An underwater vehicle drops a 21 kg steel weight in an emergency. This part hangs the weight from a sliding bronze pin, 7.9 mm in diameter, and falls away with it once the pin is drawn.

Take the floor of the weight's upper recess as zero. The floor is 10 mm thick with a 12.5 mm hole. Below it an M12 magnesium nut, 10.8 mm thick, holds the weight on; the weight's underside is at −22 mm. The pin crosses horizontally, centred at +50 mm, through a plastic guide block that will be bored to suit you. A flat aluminium face at +73 mm closes the top.

Crews load the weight from below, pushing it up by hand until it stops, and the pin must then find its way in. Allow 3 g in handling plus 42 N from an ejector spring, about 660 N. It sits in sea water for days. Four a year.

It is a stepped stem turned from 316 bar: 14 mm above the weight, then M12 below. The step rests on the weight's floor round the 12.5 mm hole, so the nut clamps the weight against it. The thread ends level with the weight's underside, and a short undercut lets it run out before the step.

The pin passes through a 9 mm cross hole, 1.1 mm larger than itself. The stem's top is at 72.5 mm. Pushed up against the aluminium face it rises 0.5 mm, which brings the hole's centre in line with the pin, so the crew needs no gauge for the height. Let go, it settles and hangs on the pin's upper side.

A slot across the lower end, 2 mm wide and 1 mm deep, shows which way the hole points. The round stem can turn in its guide, the hole is out of sight from below, and the pin enters only if the two are within about 5° of each other. Without a mark, a bolt pushed up at random would line up about one time in 18. The slot is parallel to the cross hole, so the crew turns the weight until the slot lies fore and aft, as the pin does. It ends 0.2 mm short of the nut, which keeps its full thread.

The cross hole is the weakest section, with about 37 mm² left: 660 / 37 = 18 MPa. The top edge has a 2 mm chamfer to lead it into the guide.

The model, in FreeCAD:

```python
"""Release bolt. z points up, and the floor of the weight's upper recess, the brief's zero, is at z = -48. The pin runs along y."""

import FreeCAD as App
import Part
from FreeCAD import Vector

SKIN = 5
DECK_TOP = 80
DECK_BOTTOM = -70
BEAM_TOP = DECK_TOP - SKIN
SPINE_H = 50
SPINE_BOTTOM = BEAM_TOP - SPINE_H
WEIGHT_FLOOR = -48
PIN_W = 2
FORE = Vector(0, -1, 0)


def half_section(*corners):
    """The section of a round piece, from corners (radius, z), ready to revolve about Z."""
    points = [Vector(r, 0, z) for r, z in corners]
    return Part.Face(Part.makePolygon(points + points[:1]))


STEM_R = 7
PIN_D, EYE_D = 7.9, 9
MARK_W, MARK_DEPTH = 2, 1  # a slot across the lower end, parallel to the cross hole, shows from below which way that points
STEM_THREAD, STEM_TOP = (DECK_BOTTOM, WEIGHT_FLOOR - 4), SPINE_BOTTOM - 0.5  # pushed up against the aluminium face, its cross hole is in line with the pin

bolt = half_section((0, STEM_THREAD[0]), (6 - 1.2, STEM_THREAD[0]), (6, STEM_THREAD[0] + 1.2), (6, STEM_THREAD[1]),
                    (4.7, STEM_THREAD[1]), (4.7, WEIGHT_FLOOR), (STEM_R, WEIGHT_FLOOR),
                    (STEM_R, STEM_TOP - 2), (STEM_R - 2, STEM_TOP), (0, STEM_TOP)).revolve(Vector(0, 0, 0), Vector(0, 0, 1), 360)

eye = Part.makeCylinder(EYE_D / 2, 2 * STEM_R + 2, Vector(0, STEM_R + 1, PIN_W - (EYE_D - PIN_D) / 2 + 0.02), FORE)
# half of this box lies below the bolt
mark = Part.makeBox(MARK_W, 2 * STEM_R, 2 * MARK_DEPTH, Vector(-MARK_W / 2, -STEM_R, STEM_THREAD[0] - MARK_DEPTH))

result = bolt.cut(eye).cut(mark)
Part.show(result)
```
